This is the lower half of a small vacuum's fan housing. Zero is the top of four posts for 2.6 mm tapping screws. Angles are from the outlet's direction, about the fan's axis; the posts stand at 38.8 mm/155°, 41/213°, 34.2/-5° and 88.8/-28.6°. The hood above has a scroll of quarter arcs, radii 27.6, 30.4, 33.2 and 36, centred on a 2.8 mm square. It leads into a duct from 16 to 37.4 mm right of the axis, flared 25° on the near side beyond 78, and ends 110 mm from a point at 24 mm/70°. The motor hangs below: can 24.4 x 12.3, boss 6.4 x 1, two M2 threads 16 apart at -20° and 160°. The base is at -14.4. The 52 mm impeller's underside is at 3.8 and may dip 1.1 at its rim at 12,000 rpm. 200,000 a year.

The part has to hold the motor square and close the scroll. It is a flat ABS plate, 1.5 mm thick, that extends 1.5 mm past the scroll to carry the hood's wall, with four ears for the post screws.

The motor goes up against the underside. A collar 3 mm deep centres the can with 0.2 mm of play, and two screws through 2.3 mm holes hold it. Their heads end about 0.7 mm below the impeller. The motor's back stays 2.1 mm off the base.

On top, a lip 1.2 mm high follows the scroll 0.15 mm inside the hood's wall, so the hood locates itself. The lip's top is at 2.7, only 1.1 mm under the impeller, and near the scroll's tongue it would stand only 0.4 mm outside the rim, which may dip that far. The lip is therefore cut away there over a 24 mm circle. What remains stands about 1.8 mm outside the rim.

The part in build123d (millimetres):

```python
"""Volute floor. The outlet points 20 degrees anticlockwise from +x, so angles here are 20 more than the brief's."""

import functools
import math
from build123d import *

THIN = 1.5
DRAFT, CORE_DRAFT = 1, 0.6
LEAD = 0.3  # lead-in of bores and spigots
BOSS_D = 5.6
CLEAR_D = 2.9
FAN_Y = -24
OUTLET_ANGLE = 20
IMPELLER_D = 52
SCROLL_R = 30.4
SCROLL_STEP = 2.8
THROAT = 16
OUTLET_R, FLARE_AT, FLARE_ANGLE = 110, 78, 25
TONGUE_RELIEF_D = 24
INLET_Z = 17.5
FAN_MOTOR_D = 24.4
FAN_MOTOR_HOLES = 16
FAN_LUGS = ((38.8, 175), (41, 233), (34.2, 15), (88.8, -8.6))  # distance and direction from the fan's axis
CUT, KEEP = Mode.SUBTRACT, Mode.INTERSECT


def polar(r, angle, about=(0, 0)):
    return (about[0] + r * math.cos(math.radians(angle)), about[1] + r * math.sin(math.radians(angle)))


def lean(height, draft=DRAFT):
    return abs(height) * math.tan(math.radians(draft))


FAN_SCREWS = [polar(*lug) for lug in FAN_LUGS]


def figure(points, rounds=None):
    """A closed outline; rounds gives the radius at some of its corners."""
    if sum(a[0] * b[1] - a[1] * b[0] for a, b in zip(points, [*points[1:], points[0]])) < 0:
        corners = points[::-1]
    else:
        corners = points
    with BuildSketch() as s:
        Polygon(*corners, align=None)
        for radius in set((rounds or {}).values()):
            spots = [points[k] for k, r in rounds.items() if r == radius]
            fillet([v for v in s.vertices() if any(math.dist((v.X, v.Y), spot) < 1e-4 for spot in spots)], radius)
    return s.sketch


def ear(at, toward, d=BOSS_D + 0.6):
    """A round-ended screw lug, from the screw to a point in the wall."""
    way = math.degrees(math.atan2(toward[1] - at[1], toward[0] - at[0]))
    left, right = polar(d / 2, way + 90, at), polar(d / 2, way - 90, at)
    with BuildSketch() as s:
        with BuildLine():
            ThreePointArc(left, polar(d / 2, way + 180, at), right)
            Polyline(right, polar(d / 2, way - 90, toward), polar(d / 2, way + 90, toward), left)
        make_face()
    return s.sketch


def volute_outline(grow=0):
    """A four-centre spiral that opens anticlockwise into the flared outlet."""
    h = SCROLL_STEP / 2
    centres = ((h, h), (-h, h), (-h, -h), (h, -h))
    radii = [SCROLL_R + (k - 1) * SCROLL_STEP + grow for k in range(4)]
    tongue = -math.degrees(math.asin((THROAT - grow + h) / radii[0]))
    spans = ((tongue, 0), (0, 90), (90, 180), (180, 270))
    outer, inner, far = -h - radii[3], grow - THROAT, OUTLET_R + 15
    knee = FLARE_AT - lean(grow, FLARE_ANGLE / 2)
    with BuildSketch() as s:
        with BuildLine():
            for c, r, (a, b) in zip(centres, radii, spans):
                ThreePointArc(polar(r, a, c), polar(r, (a + b) / 2, c), polar(r, b, c))
            Polyline((h, outer), (far, outer), (far, inner + lean(far - knee, FLARE_ANGLE)), (knee, inner), polar(radii[0], tongue, centres[0]))
        make_face()
    return s.sketch.rotate(Axis.Z, OUTLET_ANGLE)


def prism(outline, z0, z1, draft=DRAFT, mode=Mode.ADD):
    """Extrudes an outline from z0 to z1; its draft narrows it toward z1."""
    faces = [f if f.normal_at().Z > 0 else -f for f in outline.faces()]
    body = extrude(faces, abs(z1 - z0), taper=draft, mode=Mode.PRIVATE)
    add((body if z1 > z0 else body.mirror(Plane.XY)).moved(Pos(0, 0, z0)), mode=mode)


def turned(points, rounds=None, mode=Mode.ADD):
    """Revolves a (radius, height) profile about z."""
    add(revolve(Plane.XZ * figure(points, rounds), Axis.Z, mode=Mode.PRIVATE), mode=mode)


def post(d, z0, z1, draft=CORE_DRAFT, lead=0, mode=Mode.ADD):
    """A round boss that is d across at its free end, z1."""
    way = math.copysign(lead, z1 - z0)
    end = [(d / 2 + lean(lead, draft), z1 - way), (d / 2 - lead, z1)] if lead else [(d / 2, z1)]
    turned([(0, z0), (d / 2 + lean(z1 - z0, draft), z0), *end, (0, z1)], mode=mode)


def bore(d, z0, z1, lead=LEAD, draft=0):
    """A pin hole with a lead-in at its mouth, z0; with draft it narrows from there."""
    way = math.copysign(lead, z1 - z0)
    turned([(0, z0), (d / 2 + lead, z0), (d / 2, z0 + way), (d / 2 - lean(z1 - z0 - way, draft), z1), (0, z1)], mode=CUT)


def fan_ears(z0, z1):
    for x, y in FAN_SCREWS:
        way = math.degrees(math.atan2(-y, -x)) if x < FLARE_AT else OUTLET_ANGLE + 90
        prism(ear((x, y), polar(4.6, way, (x, y))), z0, z1, 0)


def trim_outlet(top):
    with Locations((0, -FAN_Y)):
        post(2 * OUTLET_R, -3, top, DRAFT, mode=KEEP)


@functools.cache
def make_volute_floor():
    r = FAN_MOTOR_D / 2
    with BuildPart() as p:
        prism(volute_outline(-0.15), THIN, THIN + 1.2, 5)
        prism(volute_outline(-1.3), THIN + 1.2, THIN, 0, CUT)
        # The lip that locates the hood stops short of the tongue, where the impeller's rim dips at full speed
        with Locations((IMPELLER_D / 2, 0)):
            post(TONGUE_RELIEF_D, THIN + 1.2, THIN, DRAFT, mode=CUT)
        prism(volute_outline(THIN), 0, THIN, 0)
        fan_ears(0, THIN)
        trim_outlet(INLET_Z)
        # Collar and holes for the motor, whose closed back hangs 2.1 over the base; the fan draws its air from above
        turned([(r + 0.1, 0), (r + 0.15, -2.5), (r + 0.6, -3), (r + 1.4, -3), (r + 1.5, 0)])
        bore(6.6, 0, THIN)
        with GridLocations(FAN_MOTOR_HOLES, 0, 2, 1):
            bore(2.3, THIN, 0, 0.2)
        with Locations(*FAN_SCREWS):
            bore(CLEAR_D, THIN, 0)
    return p.part


result = make_volute_floor()
```
